A square steel tube, 64 mm across inside, serves as a vacuum tank, and its end cover is drawn on by one central M8 stud after the tube has been galvanised. This part anchors the stud inside the mouth and stops the cover's 18 mm post 9 mm in from the tube's end, while the seal pushes back with about 1 kN. Water must still reach a drain of 13 mm diameter, centred 23 mm from both centrelines, and zinc must run past freely; 300 are used a year.

A full plate across the mouth would trap zinc and block the drain. A bar across the middle does neither. At 20 mm wide it leaves more than 6 mm between its edge and the drain.

The length is 62.5 mm, to slip into the 64 mm opening and be welded at both ends. At 63.9 mm, with 0.1 mm of play, many bars would not go in: a tube of this size may be 0.7 mm narrow outside and each wall 0.3 mm thick over size, which shrinks the opening to 62.7 mm. The welds bridge the 0.75 mm that the shorter bar leaves at each end in a 64 mm opening. The thickness is 10 mm, which gives the M8 stud more than one diameter of thread. The post presses on the same bar that the stud pulls, so most of the tightening force closes on itself. Only the seal's 1 kN bends the bar: 16 N m at mid-span, on 12 mm of steel beside the thread, is about 80 MPa.

It is sawn from S355 flat bar, then drilled and tapped through the centre. After galvanising, a tap clears the thread of zinc. No other cut is needed, which keeps it cheap.

CAD program (FreeCAD, mm):

```python
"""Cap bar. Its top, z = 10, faces out of the tube and lies 9 mm in from the tube's end."""

import FreeCAD as App
import Part
from FreeCAD import Vector

M8 = (8, 1.25, 6.8)
PLATE_T = 10  # the usual steel plate
BEAM_W = 70
BEAM_WALL = 3
CAP_BAR = (BEAM_W - 2 * BEAM_WALL - 1.5, 20)  # it enters the narrowest tube, 62.7 inside


def through(at, thread, thickness):
    """A thread right through a plate, from its top."""
    length = thickness + 2 * thread[1]
    return Part.makeCylinder(thread[0] / 2, length, Vector(*at, thickness), Vector(0, 0, -1))


bar = Part.makeBox(*CAP_BAR, PLATE_T, Vector(-CAP_BAR[0] / 2, -CAP_BAR[1] / 2, 0))
bar = bar.cut(through((0, 0), M8, PLATE_T))

result = bar
Part.show(result)
```
